A removable tiller swings on this part, one on each side of the stair climber. It must lift off only when it stands upright, at 93° to the ground run; in use it leans at 51°.

Distances are from the machine's middle. A 20 mm pivot shaft runs through, with an M4 cross thread at 64.5 mm. The tiller's cheek is 4 mm thick with its inner face at 72 mm. It has a 32.3 mm eye, open downward through a 24.5 mm slot that lies along the tiller. The frame wall, at 87 to 90 mm, has a matching hole of 32.2 mm with flats 24.2 mm apart, which run at 93° to the ground run like the upright tiller, and must keep your part from turning. The attendant lowers the tiller from above without looking closely, so guide the cheek sideways.

Each side carries up to 1.9 kN. 600 a year.

Lifting off in one position only calls for a journal that is narrower one way than the other. The nose is 32 mm round with two flats 24 mm apart. The cheek's slot passes the flats when the tiller is upright; once it leans, the round sides close the way out.

The same nose runs on for 18.5 mm to the outside of the frame wall, whose flatted hole keys it. One shape thus serves as journal and key. On the 4 mm cheek, 1.9 kN over at least 24 mm width is about 20 MPa.

Inside the cheek a 40 mm shoulder, 14 mm long, keeps the tiller in the middle with 0.5 mm of play. Its edge has a 2 mm chamfer that leads the cheek in.

The part is turned from C45 bar, bored 20.1 mm, and the flats are then milled. Only 1.95 mm of wall remains at the flats, but the shaft backs it. A 4.5 mm radial hole takes the M4 screw.

The model, in CadQuery:

```python
"""Lock collar."""

import cadquery as cq

CLEAR = {3: 3.4, 4: 4.5, 5: 5.5, 6: 6.6, 8: 9, 10: 11}  # ISO 273 medium
LEAD_IN = 0.5
END_PLAY = 0.5
PLATE_T = 3
INNER_Y = 87
INNER_OUT = INNER_Y + PLATE_T
FOOT_Y = 72
COLLAR_D, COLLAR_L, COLLAR_BORE, COLLAR_LEAD, COLLAR_THREAD = 40, 14, 20.1, 2, 4
NOSE_D = 32
NOSE_FLATS = 24


def flatted(length):
    """A lock collar's nose, with its flats along x."""
    flats = cq.Workplane("XY").rect(2 * NOSE_D, NOSE_FLATS).extrude(length)
    return cq.Workplane("XY").circle(NOSE_D / 2).extrude(length).intersect(flats)


def make_lock_collar():
    """Its nose is keyed in the frame wall and is the journal that the tiller swings on. Leant back, the tiller's cheek closes round it by itself.

    z runs outward from the shoulder's outer face, 71.5 mm from the machine's middle; x points up along the upright tiller.
    """
    collar = (
        cq.Workplane("XY")
        .circle(COLLAR_D / 2)
        .extrude(-COLLAR_L)
        .faces(">Z")
        .edges()
        .chamfer(COLLAR_LEAD)
        .faces("<Z")
        .edges()
        .chamfer(LEAD_IN)
        .union(flatted(INNER_OUT - FOOT_Y + END_PLAY))
    )
    collar = (
        collar.faces(">Z")
        .workplane(origin=(0, 0, 0))
        .hole(COLLAR_BORE)
        .faces("<Z or >Z")
        .edges("%CIRCLE")
        .edges(cq.selectors.RadiusNthSelector(0))
        .chamfer(LEAD_IN)
    )
    screw_hole = (
        cq.Workplane("YZ", origin=(0, 0, -COLLAR_L / 2))
        .circle(CLEAR[COLLAR_THREAD] / 2)
        .extrude(COLLAR_D)
    )
    return collar.cut(screw_hole)


result = make_lock_collar()
```
